- The curved plate of a brake shoe, between the friction lining and the web that pushes it outward.
- Datum: the drum's axis.
- The lining is bonded on hot. It is 70 mm wide, its inner face has a radius of 104.4 mm, and it covers 120 degrees.
- The web is a flat 10 mm plate under the middle of the width, cut to fit this piece's inner face and welded to it.
- The lining presses inward with up to 1.7 MPa.
- The drum has a 110 mm radius; nothing may stand out beyond the lining.
- Heat, brake dust, some water.
- Needed: 600 a year.

The web supports only the middle 10 mm, so 30 mm of plate hangs out on each side under the lining's pressure. At 1.7 MPa a 5 mm plate is bent to 1.7 x 30² / 2 / (5² / 6) = 184 MPa. S235 carries that. By the same sum, which leaves out the help of the curve, a 4 mm plate would reach 287 MPa, so I take 5 mm.

Mild steel welds easily to the web and rolls without springing back much. The piece is a rectangle, laser-cut from sheet and rolled to an outer radius of 104.4 mm, so the lining beds on it evenly for bonding.

It is as wide as the lining, 70 mm. Its arc is 132 degrees, 6 more than the lining at each end. Those 11 mm keep the lining's ends backed even if it is bonded a little out of place.

The model, in CadQuery:

```python
"""Shoe table."""

import math
import cadquery as cq

DRUM_R = 110
SHOE_W = 70
SHOE_GAP = 0.6
TABLE_T = 5
LINING_T = 5
TABLE_ARC = (20, 152)
LINING_R = DRUM_R - SHOE_GAP
SHOE_R = LINING_R - LINING_T - TABLE_T


def polar(r, degrees):
    return r * math.cos(math.radians(degrees)), r * math.sin(math.radians(degrees))


def sector(workplane, inner, outer, start, end):
    middle = (start + end) / 2
    return (
        workplane.moveTo(*polar(inner, start))
        .lineTo(*polar(outer, start))
        .threePointArc(polar(outer, middle), polar(outer, end))
        .lineTo(*polar(inner, end))
        .threePointArc(polar(inner, middle), polar(inner, start))
        .close()
    )


table = sector(
    cq.Workplane("XY").workplane(offset=-SHOE_W / 2), SHOE_R, SHOE_R + TABLE_T, *TABLE_ARC
).extrude(SHOE_W)

result = table
```
